A robot waiter holds its tray unit on two arm tubes of S355 steel, 20 mm in diameter, and this part joins one tube to the 3 mm aluminium shelf that lies on top of it. Taking the part's middle as datum, the tube runs straight below it from 36 mm behind to its end 33 mm ahead, with its axis 16 mm under the shelf; a hand-shaped shell surrounds the place with an oval opening, 134 mm long and 52 mm wide inside. The shelf must come off from above, and its front edge, 131 mm ahead of the datum, may be leaned on with 200 N while the arm also carries 52 N of trays and dishes; 400 are needed a year.

Leaning on the shelf's front edge tries to tip it over the front of this part, so length matters more than width. The plate is 120 mm long, 24 mm wide and 6 mm thick, and two M5 threads lie 104 mm apart on its middle line.

Tipping about the front edge, the rear screw has a lever of 112 mm and pulls with about 100 N. The front edge then bears some 350 N, 27 mm beyond the tube's end: 9.5 N m / 144 mm³ = 66 MPa, low for S355. That steel matches the tube, to which the plate is welded along both sides.

It is laser-cut, and the holes are drilled and tapped in a jig. Both threads lie beyond the straight run of the tube, so it does not block them. The corners are rounded to 8 mm; square ones would touch the oval shell.

The part in build123d (millimetres):

```python
"""Palm plate."""

from build123d import *

SIDES = (1, -1)  # left, right
PAD_T = 6
PALM_PLATE = (24, 120)
PALM_HOLES = (0, 104)


def grid(size, at=(0, 0)):
    """The corners of a hole pattern."""
    return sorted({(at[0] + a * size[0] / 2, at[1] + b * size[1] / 2) for a in SIDES for b in SIDES})


def holes(points, diameter):
    """Round holes in the sketch that is being drawn."""
    with Locations(*points):
        Circle(diameter / 2, mode=Mode.SUBTRACT)


with BuildPart() as plate:
    with BuildSketch():
        RectangleRounded(*PALM_PLATE, 8)
        holes(grid(PALM_HOLES), 5)
    extrude(amount=PAD_T)

result = plate.part
```
